- Ballast that keeps a pool robot down on the floor. Four places share the job, and each needs at least 165 g.
- Seat: two bosses 70 apart, with pilot holes for 3.5 mm screws; nylon washers, 9 across, go under the heads. Datum: midway between them, on their tops.
- Room: 120 along the line of the bosses, 54 across, 10 up. Other bosses come up to 1 below the seat.
- Wet debris is scraped out over it by hand.
- Always in chlorinated or salt water.
- 80,000 a year, at the lowest price per gram.

Price per gram rules out stainless, so I take mild steel and protect it. A plate of 110 × 46 mm in 3/16 inch stock, 4.76 mm, holds 23.8 cm³ and weighs 186 g, above the 165 g asked for. It lies flat and takes less than half of the height allowed, so the room above stays free for debris.

At 80,000 a year, one stroke of a compound die pierces both holes and blanks the outline. The holes are 5 mm: about the plate's thickness, which a punch stands, and wide enough for a 3.5 mm screw plus the coating. Corners of 6 mm radius are kinder to hands and to the coat.

The plates are tumbled to break the edges, where powder would thin out, then zinc plated and powder coated. The nylon washers keep the screw heads from cutting through. A deep chip will still rust in time; I accept that for the price.

The part in CadQuery (millimetres):

```python
"""Trim weight."""

import cadquery as cq

WEIGHT = 110, 46, 4.76
WEIGHT_PITCH = 70

result = (
    cq.Workplane("XY")
    .box(*WEIGHT, centered=(True, True, False))
    .edges("|Z")
    .fillet(6)
    .faces("<Z")
    .workplane(origin=(0, 0, 0))
    .pushPoints([(s * WEIGHT_PITCH / 2, 0) for s in (-1, 1)])
    .hole(5)
)
```
